Where two 85 mm plastic hull shells of a robotic fish meet at a 7 mm band, three of these pieces bridge the joint and spread the load of its screws. Each takes two M3 screws in line with the hull, one 5 mm ahead of the band and one 8 mm behind it, and at one of the three another plate lies on the same line, 25 mm ahead of the front screw. Gas inside can pull the joint with 48 N at each piece; for service the rear shell slides off and back on while the front screw stays in, in pool water, and 1500 are needed a year.

The load is small: 48 N on the 17 mm² left beside a screw hole is under 3 MPa. Handling and corrosion decide the rest, so I use 2 mm aluminium 5052, laser-cut and anodised. It bends without cracking and stands pool water.

The strip is 12 mm wide, with two 3.4 mm holes 20 mm apart. It runs 24 mm ahead of the front screw.

Returning the rear shell is the awkward moment, because its edge has to find its way under a strip that is already screwed down. The last 6 mm are therefore flared up by 20°, which lifts the tip's underside 2.3 mm off the hull and leads the shell in. The corners are rounded for wet hands.

CAD program (CadQuery, mm):

```python
"""Strap. Its aft end is flared, to lead the rear hull in under it.

The origin is the middle of its front end, on the hull, 29 mm ahead of the band; x runs aft and z outward.
STRAP_X and STRAP_SCREW_X are measured from the fish's nose.
"""

import math

import cadquery as cq

M3_CLEAR = 3.4
STRAP_X, STRAP_L, STRAP_W, STRAP_T = 128, 48, 12, 2
STRAP_FLARE, STRAP_TIP = 20, 6
STRAP_SCREW_X = (152, 172)
BEND_R = 2

knee = BEND_R + STRAP_T
flare = math.radians(STRAP_FLARE)

strap = (
    cq.Workplane("XZ")
    .lineTo(STRAP_L, 0)
    .tangentArcPoint((knee * math.sin(flare), knee * (1 - math.cos(flare))))
    .polarLine(STRAP_TIP, STRAP_FLARE)
    .polarLine(STRAP_T, STRAP_FLARE + 90)
    .polarLine(STRAP_TIP, STRAP_FLARE + 180)
    .tangentArcPoint((STRAP_L, STRAP_T), relative=False)
    .lineTo(0, STRAP_T)
    .close()
    .extrude(STRAP_W / 2, both=True)
)
strap = strap.edges("|Z").fillet(1)
strap = strap.faces(">X").edges("not |Y").fillet(1)

screws = (
    cq.Workplane("XY")
    .pushPoints([(x - STRAP_X, 0) for x in STRAP_SCREW_X])
    .circle(M3_CLEAR / 2)
    .extrude(STRAP_T)
)

result = strap.cut(screws)
```
